In a hydraulic door closer, springs push this piston along a 32 H6 bore, and it turns a pinion beside the bore. Positions are with the door shut, from the pinion's axis, minus towards the oil's pressure end.

- Pinion: 12 teeth, module 1.25, 20 degrees, shift 0.3, 20 wide; axis 22 from the bore's. With the door shut, the tooth that faces the rack points 3.6 degrees towards minus.
- Stroke 28.8 towards plus; the plug there begins at +61.
- Springs: 23.5 mm outside, 119.3 long, from a seat at +66.
- The other plug has a cup, 29.5 wide, from −61 to −67; the piston must stop there about 2 mm past shut.
- Ports of 2 mm on the pinion's side, 7 off centre: −57 always open to the pressure end; −50.2 covered for the first 3.7 of stroke; −40 open to the springs for the first 4.8 only.
- Oil passes freely towards the pressure end, and back only above 70 bar. Balls of 4 and 3 mm are available.
- Sealing by fit, play 0.03 to 0.06.
- 200,000 a year.

The springs need 119 mm in a short bore, so the piston is a cup 86.5 mm long and they run inside it, beside the rack. Their 24.3 mm room is set 2.7 mm away from the teeth. That leaves 3.1 mm of steel under the rack and 1.1 mm on the far side.

C45 takes an induction-hardened rack while the nose stays soft enough to stake. The outside is ground to 31.97 h5 for the fit.

An 11.5 mm land behind the head covers the port at −50.2 near shut. Behind it, an 8 mm notch opens the port at −40. A flat tops the rack teeth and leads that oil back to the springs.

The 20 mm nose reaches 9.7 mm ahead into the plug's cup and gives room for two ball valves side by side. The 4 mm check ball shuts on a 3 mm hole, kept in by three staked lugs. The other room takes the relief ball, its spring and a pressed-in seat.

CAD program (FreeCAD, mm):

```python
"""Piston. Head on z = 0 with the nose below it, rack toward +y.

With the door shut, z = 0 lies at -55.3 from the pinion's axis, and +z is the brief's plus.
"""

from math import pi, radians, tan

import FreeCAD as App
import Part
from FreeCAD import Vector

BORE_Y, SPINDLE_Y = -45, -23
BORE = 32
WALL = 4
LUG_W, LUG_T, LUG_REACH = 2, 0.8, 0.9  # three staked lugs keep the check ball
MODULE = 1.25
TEETH = 12
SHIFT = 0.3
PRESSURE = 20
PITCH_R, RACK_PITCH = MODULE * TEETH / 2, pi * MODULE
RACK_LINE = SPINDLE_Y - BORE_Y - PITCH_R - MODULE * SHIFT
RACK_TOP = RACK_LINE + 0.8 * MODULE  # stub teeth clear the pinion's roots, and let the oil pass over them
PISTON_D = 31.97
PISTON_L = 86.5
PISTON_HEAD = 2
PISTON_EDGE = 0.4
LAND = 11.5
NOTCH = 8
NOTCH_R = 0.5
GAPS = 13
PISTON_BORE, OFF_CENTRE = 24.3, 2.7  # the springs' room lies away from the rack, and leaves 1.2 tooth depths under it
NOSE_D, NOSE_L = 20, 9.7  # with nothing holding the pinion, the piston's nose rests on the plug, 15 degrees of the pinion past shut
BALL_VALVE_X = 3.5
CHECK_ROOM = 5
CHECK_DEPTH = 4
CHECK_SEAT = 3
RELIEF_ROOM = 4.6
RELIEF_DEPTH = 10.2
RELIEF_DRAIN = 2
RELIEF_SEAT_HOLE = 6
RELIEF_SEAT_L = 2.5
FIRST_GAP = LAND + NOTCH
POINT = tan(radians(31))  # a drill point's height for each mm of radius


def drilled(d, depth):
    """A blind hole down from z = 0, with the drill's point."""
    point = d / 2 * POINT
    shank = Part.makeCylinder(d / 2, depth + 1, Vector(0, 0, -depth))
    return shank.fuse(Part.makeCone(0, d / 2, point, Vector(0, 0, -depth - point)))


def lugs(start, length):
    """Three blocks round z, from radius start outward and down to z = -LUG_T: staked lugs, or the dents behind them."""
    block = Part.makeBox(length, LUG_W, LUG_T, Vector(start, -LUG_W / 2, -LUG_T))
    return Part.makeCompound([block.rotated(Vector(0, 0, 0), Vector(0, 0, 1), a) for a in (0, 120, 240)])


def in_nose(tool, x):
    """The tool turned over, to work upward from the nose's end face at x."""
    return tool.rotated(Vector(0, 0, 0), Vector(1, 0, 0), 180).translated(Vector(x, -OFF_CENTRE, -NOSE_L))


staked = True

slope = tan(radians(PRESSURE))
nose = Part.makeCylinder(NOSE_D / 2, NOSE_L, Vector(0, 0, -NOSE_L))
nose = nose.makeChamfer(PISTON_EDGE, [e for e in nose.Edges if e.CenterOfMass.z < -NOSE_L + 0.01])
piston = Part.makeCylinder(PISTON_D / 2, PISTON_L)
piston = piston.makeChamfer(PISTON_EDGE, [e for e in piston.Edges if isinstance(e.Curve, Part.Circle)])
piston = piston.fuse(nose)
piston = piston.cut(Part.makeCylinder(PISTON_BORE / 2, PISTON_L - PISTON_HEAD, Vector(0, -OFF_CENTRE, PISTON_HEAD)))
piston = piston.cut(
    Part.makeCone(
        PISTON_BORE / 2, PISTON_BORE / 2 + PISTON_EDGE, PISTON_EDGE, Vector(0, -OFF_CENTRE, PISTON_L - PISTON_EDGE)
    )
)

# the relief valve's room
for d, depth in ((RELIEF_SEAT_HOLE, RELIEF_SEAT_L), (RELIEF_ROOM, RELIEF_DEPTH), (RELIEF_DRAIN, NOSE_L + PISTON_HEAD)):
    piston = piston.cut(in_nose(drilled(d, depth), -BALL_VALVE_X))

# the check ball's room and seat; the nose stays soft for its lugs
for d, depth in ((CHECK_ROOM, CHECK_DEPTH), (CHECK_SEAT, NOSE_L + PISTON_HEAD)):
    piston = piston.cut(in_nose(drilled(d, depth), BALL_VALVE_X))
if staked:
    # the lugs are rooted in the room's wall
    piston = piston.fuse(in_nose(lugs(CHECK_ROOM / 2 - LUG_REACH, 2 * LUG_REACH), BALL_VALVE_X)).removeSplitter()
    piston = piston.cut(in_nose(lugs(CHECK_ROOM / 2 + LUG_REACH / 2, LUG_REACH), BALL_VALVE_X))

# the flat tops the teeth, and leads the oil back to the springs
flat = Part.makeBox(BORE, WALL, PISTON_L, Vector(-BORE / 2, RACK_TOP, LAND))
# the notch opens the port at -40 to the springs near shut
notch = Part.makeBox(BORE, WALL, NOTCH, Vector(-BORE / 2, RACK_LINE - 1.25 * MODULE, LAND))
notch = notch.makeFillet(NOTCH_R, [e for e in notch.Edges if e.BoundBox.XLength > 1])
piston = piston.cut(flat).cut(notch)

corners = [
    Vector(-BORE / 2, RACK_LINE + y * MODULE, FIRST_GAP + s * (RACK_PITCH / 4 + y * MODULE * slope))
    for y, s in ((-1.25, -1), (1, -1), (1, 1), (-1.25, 1))
]
gap = Part.Face(Part.makePolygon(corners + corners[:1])).extrude(Vector(BORE, 0, 0))
for k in range(GAPS):
    piston = piston.cut(gap.translated(Vector(0, 0, k * RACK_PITCH)))

result = piston.removeSplitter()
Part.show(result)
```
